An arc chute holds twelve steel plates, 3 thick, upright between two side walls whose inner faces are 106 apart. Each wall needs a liner to locate the plates' edges and keep them from sliding together when a short circuit's arc blows through; that makes 1,800 liners a year. Take the chute's top and rear as datum. The first plate stands 40 forward, the rest follow at 13. Each plate edge has two tabs, 20 high with square edges, centred 42 and 120 down and ending 52.7 from the chute's middle; between the tabs the edge is at 47.5. The plates end 144 down. The end boards leave 198, from 12 forward, and a baffle's underside is 18 down.

The liner sits in hot, ionised gas and must not track, so I take glass-polyester board, GPO-3. At 4 thick it holds the tabs over 3.7 of their length and stays 1.5 clear of the plate edges between them.

The board is 197 long, half a millimetre short at each end, and 131 high. It starts 19 down, just under the baffle, and ends 6 below the plates.

Each tab gets its own slot, so there are two rows of twelve. A router leaves round ends, and a square tab needs room there: a slot of 22.4 x 3.3 clears the 20 x 3 tab by just under 0.1 at its corners. The webs between slots are 9.7 wide. All slots go right through, so one piece serves both walls: one face is glued to the left wall, the other to the right. The slots lie half a millimetre forward of the board's middle, so the end with the wider margin, 27.5 to the nearest slot's middle against 26.5, goes to the rear. Turned about, the board would set the plates 1 too far back.

The model, in CadQuery:

```python
"""Chute liner.

The origin is at the chute's top, midway between its rear and front: y points forward, and the chute's rear is y = -111.
x = 0 is the middle of the board's thickness.
"""

import cadquery as cq

CHUTE_L = 222
CHUTE_END_T = 12
LINER_T, LINER_H, LINER_TOP = 4, 131, -19
ARC_PLATES, ARC_PITCH, ARC_FIRST, ARC_T = 12, 13, 40, 3
ARC_TABS = (-42, -120)
ARC_TAB = 20

liner = cq.Workplane("XY", origin=(0, 0, LINER_TOP - LINER_H)).box(
    LINER_T, CHUTE_L - 2 * CHUTE_END_T - 1, LINER_H, centered=(True, True, False)
)
slots = (
    cq.Workplane("YZ")
    .pushPoints([(ARC_FIRST + k * ARC_PITCH - CHUTE_L / 2, z) for k in range(ARC_PLATES) for z in ARC_TABS])
    .slot2D(ARC_TAB + 2.4, ARC_T + 0.3, 90)
    .extrude(LINER_T, both=True)
)

result = liner.cut(slots)
```
